- Holds the roof of a small quadcopter 28 mm above its floor plate; six per frame, 3,000 a year.
- Datum: lower end face, z upward.
- Floor plate below and roof plate above, both of carbon-epoxy, each with a 3.2 mm hole. An M3 screw enters 5.5 mm at the bottom and 5.8 mm at the top, tightened to 0.4 N m.
- At the tail, soft fittings with 6.1 mm bores are pushed on from above. They must be stretched by 0.2 mm, from z = 0.3 to 5 and again from 23.5 to 27.4.
- Battery and camera press on the roof with 30 N in all; assume one post may take it.
- Every gram counts. Used outdoors, in damp grass.

Two collars and a waist answer both the grip and the mass. The collars are 6.3 mm across, which stretches a 6.1 mm bore by the 0.2 mm asked, and 7 mm long, which covers both gripped zones. Between them the post drops to 5.2 mm, saving about 0.4 g, and the soft fittings slide past freely.

It is turned from 7 mm bar in 7075-T6 and tapped M3 at both ends. Thread runs 7.5 mm deep, beyond the 5.8 mm that the longer screw reaches. The two core holes leave about 7.5 mm solid between them.

A bare post does not answer the damp grass: wet 7075 corrodes where it touches carbon. So it is anodised after tapping, 10 µm thick and sealed; this widens the collars by only about 0.01 mm. It also narrows the threads by about 0.02 mm on their pitch diameter, so they are tapped to 6G, which is wider by as much.

A screw at 0.4 N m pulls about 670 N. The end face, between its 3.4 mm mouth and 0.3 mm outer chamfer, has 16.4 mm², so it presses on the plate with 41 MPa. The 30 N from the roof is small beside that.

The model, in CadQuery:

```python
"""Standoff."""

from math import radians, tan
import cadquery as cq

STANDOFF_L = 28
M3 = 3
M3_CORE = 2.5
COLLAR_D, COLLAR_L, WAIST_D, TAPER_L, END_CHAMFER = 6.3, 7, 5.2, 1, 0.3
TAP_DEPTH, CORE_DEPTH, MOUTH_D = 7.5, 9.5, 3.4  # M3 at both ends, tapped to 6G to leave room for the anodic film


def standoff_side():
    """(radius, z) from one end of the outside to the other."""
    half = [(COLLAR_D / 2 - END_CHAMFER, 0), (COLLAR_D / 2, END_CHAMFER), (COLLAR_D / 2, COLLAR_L), (WAIST_D / 2, COLLAR_L + TAPER_L)]
    return half + [(r, STANDOFF_L - z) for r, z in reversed(half)]


side = standoff_side()

bore = [(0, CORE_DEPTH + M3_CORE / 2 / tan(radians(59))), (M3_CORE / 2, CORE_DEPTH), (M3_CORE / 2, TAP_DEPTH), (M3 / 2, TAP_DEPTH), (M3 / 2, (MOUTH_D - M3) / 2), (MOUTH_D / 2, 0)]
post = (
    cq.Workplane("XZ")
    .polyline(bore + side + [(r, STANDOFF_L - z) for r, z in reversed(bore)])
    .close()
    .revolve(360, (0, 0, 0), (0, 1, 0))
)

result = post
```
